Inoculum enters the bioreactor through a needle that pierces a silicone disc. This part carries the disc on the lid and leads the needle into the vessel.

Take the lid's top face as datum. The port there is tapped M10 x 1 through 15 mm of steel, with an O-ring in a counterbore 14.05 mm wide and 1.2 mm deep that must be covered. The disc is 14 mm across and 3 mm thick, and its underside lies at 13 mm. A cap with an M16 x 1 thread and a 7 mm window clamps it to 2.4 mm; the cap's lower edge is then at 5.5 mm, and its spanner flats are 19 mm.

The nearest fittings and the motor leave 17 mm round the axis. The vessel may reach 0.5 bar. Culture vapour, steam at 121 °C and ethanol touch the part. Plan for 300 a year.

The disc needs a flat seat with a hole small enough to support it. A 5 mm bore does this: the needle passes freely, and at 0.5 bar the gas lifts the disc with only 0.05 x 19.6 mm² = 1 N. Round the bore the disc rests on a ring 4.5 mm wide.

I turn the port from 19 mm hexagon bar in 316, which bears culture and steam, and passivate it. The 4 mm hexagon covers the O-ring's counterbore, and the spanner that fits it also fits the cap.

The upper thread is M16 x 1, as the cap has to reach round the 14 mm disc. It ends 2 mm below the seat in a plain nose of 14.6 mm. The cap stays 1.5 mm above the hexagon and can't land before the disc is squeezed.

Below, a 12 mm stub screws into the lid.

The model, in CadQuery:

```python
"""Septum port."""

import cadquery as cq
import math

M10 = (10, 1, 1.5)
STUB = 12
NOSE = 2
SEPTUM_SEAT = 13
SEPTUM_THREAD = 16
NEEDLE_BORE = 5
SEPTUM_FLANGE = 4
SEPTUM_HEX = 19


def stub(d, pitch, shoulder, tip):
    """A male thread from a shoulder to its tip, with relief and lead-in."""
    way, root = (1 if tip > shoulder else -1), d - 1.6 * pitch
    relief = shoulder + way * 2 * pitch
    return (
        cq.Workplane("XZ")
        .moveTo(0, shoulder)
        .lineTo(root / 2, shoulder)
        .lineTo(root / 2, relief)
        .lineTo(d / 2, relief)
        .lineTo(d / 2, tip - way * 0.7 * pitch)
        .lineTo(d / 2 - 0.7 * pitch, tip)
        .lineTo(0, tip)
        .close()
        .revolve(360, (0, 0, 0), (0, 1, 0))
    )


def hexagon(flats, z0, z1):
    """A hexagon with its corners turned off."""
    blank = (
        cq.Workplane("XY", origin=(0, 0, z0))
        .circle(1.16 * flats / 2)
        .extrude(z1 - z0)
        .faces("|Z")
        .edges()
        .chamfer(0.09 * flats)
    )
    return (
        cq.Workplane("XY", origin=(0, 0, z0))
        .polygon(6, flats / math.cos(math.pi / 6))
        .extrude(z1 - z0)
        .intersect(blank)
    )


nose = (
    cq.Workplane("XY", origin=(0, 0, SEPTUM_SEAT - NOSE))
    .circle((SEPTUM_THREAD - 1.4) / 2)
    .extrude(NOSE)
)

port = (
    hexagon(SEPTUM_HEX, 0, SEPTUM_FLANGE)
    .union(stub(*M10[:2], 0, -STUB))
    .union(stub(SEPTUM_THREAD, 1, SEPTUM_FLANGE, SEPTUM_SEAT - NOSE))
    .union(nose)
    .faces(">Z")
    .workplane()
    .hole(NEEDLE_BORE)
)

result = port
```
